Dust on a linear guide's hardened tracks would wear its rollers. Something soft and oiled has to wipe the rail ahead of them at each end of the carriage.

- Rail section, with v measured from the carriage plate's back toward the barrel and w from the rail's centre plane: top at v 0.5, sides at w ±21, a groove in each side, 16.2 mm wide at its mouth, with 45 degree flanks and its floor at w ±16.5, centred at v 11. The ground tracks stand 0.7 mm proud of the flanks.
- The holder's pocket runs from v -2.6 to 20.1 and w ±24.1, and is 1.9 mm deep. The carriage's flat end closes it.
- Speed 250 mm/s; drag should stay low.
- The wiper holds its own oil and is replaced by hand.
- 1,200 a year, plus spares.

Felt holds oil and gives way to the rail's shape, so one flat piece can wipe the top, both sides and all four tracks. It is cut on a steel-rule die, which suits this outline and makes the spares too, and is oiled at assembly.

Outside, it measures 48 mm across and 22.5 mm deep, 0.1 mm inside the pocket's walls all round. Inside, it follows the rail and the line of the tracks, but 0.4 mm smaller. That bite presses felt on the rail's aluminium top and sides and on the steel tracks, yet is little enough to keep the drag low. The strip is about 3.4 mm wide along the top and sides, and points reach into the two grooves.

The barrel side is open, since the rail continues there. At 2 mm thick, it stands 0.1 mm out of its pocket, so the carriage's end grips it and it needs no glue. A fitter can then lift the old one out.

The model, in build123d:

```python
"""Wiper felt, lying flat: X is the brief's v less 48.5, Y is its w."""

from math import sqrt
from build123d import *

WIPE = 0.4  # the felt is drawn free, this far into what it wipes
RAIL_W = 42
RAIL_FACE = -48
VEE_Y = -37.5
VEE_FLOOR = 16.5
WIRE_FLATS = 3.4
WIRE_OFF = 6.5
WIRE_Z = 18
SHOE_BACK = -27
FELT_T = 2
FELT_W = 3
ROLLER_Z = WIRE_Z + WIRE_OFF


def both_flanks(half):
    """A closed outline from its half on the positive side of the second coordinate."""
    return half + [(a, -b) for a, b in reversed(half)]


def rail_window(gap):
    """The rail's outline over its raceways, grown by a gap and open toward the barrel."""
    top, floor = RAIL_W / 2 + gap, VEE_FLOOR + gap
    reach = (WIRE_OFF * sqrt(2) - WIRE_FLATS / 2 - gap) * sqrt(2) - ROLLER_Z
    return both_flanks([(0, top), (VEE_Y + reach + top, top), (VEE_Y + reach + floor, floor),
                        (VEE_Y - reach - floor, floor), (VEE_Y - reach - top, top), (RAIL_FACE - gap, top)])


def felt_outline(play=0):
    return both_flanks([(SHOE_BACK - 1.5 + play, RAIL_W / 2 + FELT_W + play), (RAIL_FACE - FELT_W - play, RAIL_W / 2 + FELT_W + play)])


with BuildPart() as felt:
    with BuildSketch():
        Polygon(*felt_outline(), align=None)
        Polygon(*rail_window(-WIPE), align=None, mode=Mode.SUBTRACT)
    extrude(amount=FELT_T)

result = felt.part
```
